- Holds a five-pole screw terminal strip in a window of a robot's metal deck, so that its screws are reached from below and its wires enter above the deck.
- Datum: centre of the window, top of the deck.
- Window 21 × 41 mm. Four fixing points on 10 × 48 mm, each with a spacer 8 mm high and a 2.9 mm tapping screw from above.
- The strip is 16.5 × 39 mm and 13 mm tall. It hangs under this piece through the window, on two M2.5 screws on the centre line, 24 mm apart.
- A screwdriver pushes up with about 20 N.
- 12 V and 9 V circuits; stray strands must not short to the deck.
- 300 a year, no tooling.

Loose strands are likely where pupils wire the terminals, so the carrier itself must insulate. I choose acetal sheet: it is tough, stays flat, and is cut by laser without a mould.

The carrier alone doesn't keep strands off the deck, though. The wires enter below it, 4.6 mm above bare metal, and a strand that sticks out 6 mm can bend down and short there. So every wire end gets a crimped ferrule with a plastic collar before it goes into the strip. Its 6 mm metal sleeve holds the strands together and reaches under the screw, and the collar covers them up to the strip's mouth. Two wires that share a side of a pole go into one ferrule. It is crimped on only after the wire is threaded through the deck, since the collar wouldn't pass a 2.8 mm bush that has other wires in it.

It is a plain rectangle, 24 × 58 mm, with 2 mm corner radii. The length puts 5 mm of material beyond the outer screws' centres.

Thickness is 3 mm. A screwdriver's 20 N in the middle of the 48 mm span gives 240 N·mm over 36 mm³, about 7 MPa. With acetal's modulus of about 2800 MPa and a second moment of 54 mm⁴ it bends the carrier by 0.3 mm, so the strip hardly gives under the blade.

All six holes are 3.4 mm. That clears the 2.9 mm tapping screws, and leaves the M2.5 screws 0.9 mm of play with which to centre the strip: along the window it has only 1 mm of gap at each end.

CAD program (OpenSCAD, mm):

```openscad
// Terminal carrier. Its underside is on z = 0, which lies 8 mm above the top of the deck.

$fn = 96;

eps = 0.01;
sides = [-1, 1]; // left, right
corner_r = 2;
m3_clear = 3.4;
servo_holes = [10, 48];
pole_pitch = 8;
carrier_size = [24, 58, 3];

// The four corners of a rectangle about the origin.
function grid(across, along) =
    [for (j = sides, i = sides) [i * across / 2, j * along / 2]];

// The strip hangs from these. Its wires enter below the carrier, so their ends get ferrules with plastic collars
terminal_screws = [for (s = sides) [0, s * 1.5 * pole_pitch]];

module rounded_rectangle(size, r) {
    offset(r = r)
        square([size[0] - 2 * r, size[1] - 2 * r], center = true);
}

difference() {
    linear_extrude(carrier_size[2])
        rounded_rectangle(carrier_size, corner_r);
    for (p = concat(grid(servo_holes[0], servo_holes[1]), terminal_screws))
        translate([p[0], p[1], -eps])
            cylinder(d = m3_clear, h = carrier_size[2] + 2 * eps);
}
```
